A motor-driven head rides up and down a closed column, and this part joins the two. Datum: lead-screw axis at the part's underside, x right, y to the rear, z up.

- Guides: 12 mm rods at x ±24, running in pressed bushes of 16 mm outside diameter, 20 mm long, two per rod.
- Lift nut: 20 mm body on the axis, pressed in from below.
- Column: 80 mm square outside, 1.5 mm wall. The only way out is a slot in the right wall, y −26 to −18, open over the full stroke.
- Head: a 28 mm journal along y, centred at x −5, z 40, from y −68 to −44. It must turn 5° each way and be clamped. An M8 × 80 screw from the right crosses the journal's notch 15.5 mm below its centre, at y −56.
- Limit switches at x 0, y 35 need striking faces at z 0, facing down, and z 32, facing up.
- Load: 100 N, up to 150 mm in front of the screw, 30 N of it up to 194 mm to the left.
- 1,500 a year.

Seen from above, the part is a hook: a body inside the column, a web through the slot, and an arm round the front to the journal. That outline is constant in height, so I extrude it in 6063-T6, saw it to 62 mm and machine only the seats, the slit, the screw's hole and the fin. Milling it from solid would waste most of the block.

The web is 6 mm thick, with 1 mm of play each side in the slot. The load twists it with 100 × 128 = 12.8 N m, which gives 3 × 12,800 / (62 × 6²) = 17 MPa.

The 62 mm height puts the bush centres 42 mm apart, so the guides see 357 N from front to rear and 139 N sideways.

The arm is 24 mm thick, as long as the journal. Its bored eye is slit 6 mm wide down to the underside. The M8 screw passes freely through the right jaw and threads into the left one, closing the eye on the journal.

A fin 8 mm wide at the rear is cut down to 32 mm high to meet both switches.

CAD program (CadQuery, mm):

```python
"""Carriage. An extruded hook: it rides inside the column, leaves by the slot and holds the head in a slit eye.

The origin is on the lead screw's axis, 256 mm below the part's underside.
"""

import cadquery as cq

CLEAR = {2: 2.4, 3: 3.4, 4: 4.5, 5: 5.5, 8: 9}
CONTROL_W = 128
COLUMN_AT = (-CONTROL_W / 2, 315)
COLUMN = 80
COVER_FLANGE, SLOT_W, SLOT_PLAY = 14, 8, 1  # the arm's slot is too narrow for a finger
SLOT_FROM = COVER_FLANGE - COLUMN / 2
SLOT_END = SLOT_FROM + SLOT_W
GUIDES = [(-24, 0), (24, 0)]
BUSH_D = 16
LIFT_NUT_D = 20
CARRIAGE_Z, CARRIAGE_H, ARM_Y, ARM_T, ARM_RIGHT, JAW = 256, 62, -68, 24, 57, 24
PIVOT_D = 28
SLIT = 6
PINCH_AT = 15.5
STRIKER_W, STRIKER_Y, STRIKER_H = 8, (17, 37), 32  # a fin on the carriage that meets the limit switches
HEAD_X = -69
HEAD_Z = 296

HALF = COLUMN / 2
PIVOT_X = HEAD_X - COLUMN_AT[0]
WEB_Y = (SLOT_FROM + SLOT_PLAY, SLOT_END - SLOT_PLAY)
# corners (x, y, radius)
CARRIAGE = [(-36.5, 14, 3), (-36.5, -14, 3), (13, -14, 4), (24, WEB_Y[0], 4), (HALF + 3, WEB_Y[0], 2), (HALF + 3, ARM_Y + ARM_T, 3), (PIVOT_X - JAW, ARM_Y + ARM_T, 3),
            (PIVOT_X - JAW, ARM_Y, 3), (ARM_RIGHT, ARM_Y, 3), (ARM_RIGHT, WEB_Y[1], 6), (36.5, WEB_Y[1], 2), (36.5, 14, 3),
            (STRIKER_W / 2, 14, 2), (STRIKER_W / 2, STRIKER_Y[1], 1), (-STRIKER_W / 2, STRIKER_Y[1], 1), (-STRIKER_W / 2, 14, 2)]
PINCH = (ARM_Y + ARM_T / 2, HEAD_Z - PINCH_AT)

body = (
    cq.Workplane("XY", origin=(0, 0, CARRIAGE_Z))
    .polyline([(x, y) for x, y, _ in CARRIAGE])
    .close()
    .extrude(CARRIAGE_H)
)
for x, y, radius in CARRIAGE:
    corner = cq.selectors.NearestToPointSelector((x, y, CARRIAGE_Z + CARRIAGE_H / 2))
    body = body.edges(corner).fillet(radius)

# the striker fin is lower than the carriage
striker_top = (
    cq.Workplane("XY", origin=(0, STRIKER_Y[1], CARRIAGE_Z + STRIKER_H))
    .rect(2 * STRIKER_W, 2 * (STRIKER_Y[1] - STRIKER_Y[0]))
    .extrude(CARRIAGE_H - STRIKER_H)
)
body = body.cut(striker_top)

# guide bushes and lift nut
body = (
    body.faces(">Z").workplane(origin=(0, 0, 0))
    .pushPoints(GUIDES).hole(BUSH_D)
    .faces(">Z").workplane(origin=(0, 0, 0))
    .hole(LIFT_NUT_D)
)

# slit eye for the head
front = cq.Workplane("XZ", origin=(0, ARM_Y, 0))
eye = front.center(PIVOT_X, HEAD_Z).circle(PIVOT_D / 2).extrude(-ARM_T)
slit = (
    front.center(PIVOT_X, (HEAD_Z + CARRIAGE_Z) / 2)
    .rect(SLIT, HEAD_Z - CARRIAGE_Z)
    .extrude(-ARM_T)
)

# pinch screw: clearance on the right of the slit, 8 mm hole in the jaw
pinch = cq.Workplane("YZ", origin=(PIVOT_X, 0, 0)).center(*PINCH)
pinch_clear = pinch.circle(CLEAR[8] / 2).extrude(ARM_RIGHT - PIVOT_X)
pinch_jaw = pinch.circle(8 / 2).extrude(-JAW)

result = body.cut(eye).cut(slit).cut(pinch_clear).cut(pinch_jaw)
```
